Under a vacuum chamber, a gear motor turns a wafer robot's turret by a toothed belt, and we need the part that holds this motor with its shaft up. Measured from the motor's axis, the turret's 100 mm cup turns 139.6 mm away and passes through the part's level; four 14 mm pillars, tapped M6, hang from the chamber at the corners of an 80 mm square; a 225 mm pump flange is centred 219.6 mm along the same line and 180 mm aside. The motor has a 60 mm square face, a 50 mm pilot and four M5 holes on a 70 mm circle, gives 5.4 N·m on a 38.2 mm pulley and must slide 6 mm to tension the belt, while the part also serves as floor to a guard of 1.5 mm sheet round the belt and the turret's 101.5 mm pulley; it works in clean air, and we build 10 a year.

The belt pulls with 5.4 N·m / 19.1 mm = 283 N, and the motor has to move along that pull. So the pilot's opening and the four screw holes are slots, each 6 mm longer than it is wide.

Ten a year suit milling from 6061 tooling plate, which comes flat. The plate is 258 x 131 x 8 mm. It reaches past the motor and closes round the turning cup, because otherwise a hand could get at the belt from below. The 104 mm hole leaves 2 mm round the cup and 13.5 mm of metal to the nearest edges.

The guard's walls stand against the plate's edges, each held by an M4 screw in the middle of its side. In 8 mm plate that thread keeps 2 mm of metal above and below. At 131 mm wide, the walls pass the pump flange with about 1.5 mm to spare.

The part in FreeCAD (millimetres):

```python
"""Turn motor plate. Origin on the motor's axis; it closes round the turret's cup."""

import FreeCAD as App
import Part
from FreeCAD import Vector
from math import cos, radians, sin

CLEAR = {3: 3.4, 4: 4.5, 5: 5.5, 6: 6.6, 8: 9, 10: 11, 12: 13.5}
MOTOR_PILOT = 50
MOTOR_CIRCLE = 70
MOTOR_SLOT = 6
SLIP = 0.1
CUP_D = 100
MOTOR_PLATE_T = 8
TURN_MOTOR_X, TURN_PILLARS = -139.6, (80, 80)  # the centres of a 495 belt
TURN_PLATE = (258, 131)
CUP_GAP = 2
TURN_GUARD_TAP = 10
TURN_PLATE_X = (TURN_PLATE[1] - TURN_PLATE[0]) / 2 - TURN_MOTOR_X  # its middle, from the motor
WAY = {"X": Vector(1, 0, 0), "Y": Vector(0, 1, 0), "Z": Vector(0, 0, 1)}


def polar(r, angle, centre=(0, 0)):
    return centre[0] + r * cos(radians(angle)), centre[1] + r * sin(radians(angle))


def circle(d, count, centre=(0, 0), start=None):
    """A bolt circle, straddling the axes unless a start angle is given."""
    return [polar(d / 2, (180 / count if start is None else start) + 360 * k / count, centre) for k in range(count)]


def corners(w, h):
    return [(i * w / 2, j * h / 2) for i in (-1, 1) for j in (-1, 1)]


def both(size):
    return -size, size


def bore(d, start, end, at, axis="Z"):
    cylinders = []
    for u, v in at:
        base = {"X": Vector(start, u, v), "Y": Vector(u, start, v), "Z": Vector(u, v, start)}[axis]
        cylinders.append(Part.makeCylinder(d / 2, abs(end - start), base, WAY[axis] * (end - start)))
    return cylinders


def slot(w, h, thick, at):
    r = h / 2
    x1, x2 = at[0] - w / 2 + r, at[0] + w / 2 - r
    y1, y2 = at[1] - r, at[1] + r
    outline = [
        Part.LineSegment(Vector(x1, y1, 0), Vector(x2, y1, 0)),
        Part.Arc(Vector(x2, y1, 0), Vector(x2 + r, at[1], 0), Vector(x2, y2, 0)),
        Part.LineSegment(Vector(x2, y2, 0), Vector(x1, y2, 0)),
        Part.Arc(Vector(x1, y2, 0), Vector(x1 - r, at[1], 0), Vector(x1, y1, 0)),
    ]
    return Part.Face(Part.Wire([c.toShape() for c in outline])).extrude(Vector(0, 0, thick))


def motor_slots(thick, at=(0, 0)):
    """Along x, for a motor's pilot and screws."""
    slots = []
    for d, places in ((MOTOR_PILOT + SLIP, [at]), (CLEAR[5], circle(MOTOR_CIRCLE, 4, at))):
        slots += [slot(d + MOTOR_SLOT, d, thick, place) for place in places]
    return slots


long, wide = TURN_PLATE
plate = Part.makeBox(long, wide, MOTOR_PLATE_T, Vector(TURN_PLATE_X - long / 2, -wide / 2, 0))
plate = plate.makeFillet(3, [e for e in plate.Edges if e.BoundBox.ZLength > MOTOR_PLATE_T / 2])

cuts = motor_slots(MOTOR_PLATE_T)
cuts += bore(CLEAR[6], 0, MOTOR_PLATE_T, corners(*TURN_PILLARS))
cuts += bore(CUP_D + 2 * CUP_GAP, 0, MOTOR_PLATE_T, [(-TURN_MOTOR_X, 0)])
for side in both(1):
    cuts += bore(4, TURN_PLATE_X + side * long / 2, TURN_PLATE_X + side * (long / 2 - TURN_GUARD_TAP), [(0, MOTOR_PLATE_T / 2)], "X")
    cuts += bore(4, side * wide / 2, side * (wide / 2 - TURN_GUARD_TAP), [(TURN_PLATE_X, MOTOR_PLATE_T / 2)], "Y")

result = plate.cut(cuts)
Part.show(result)
```
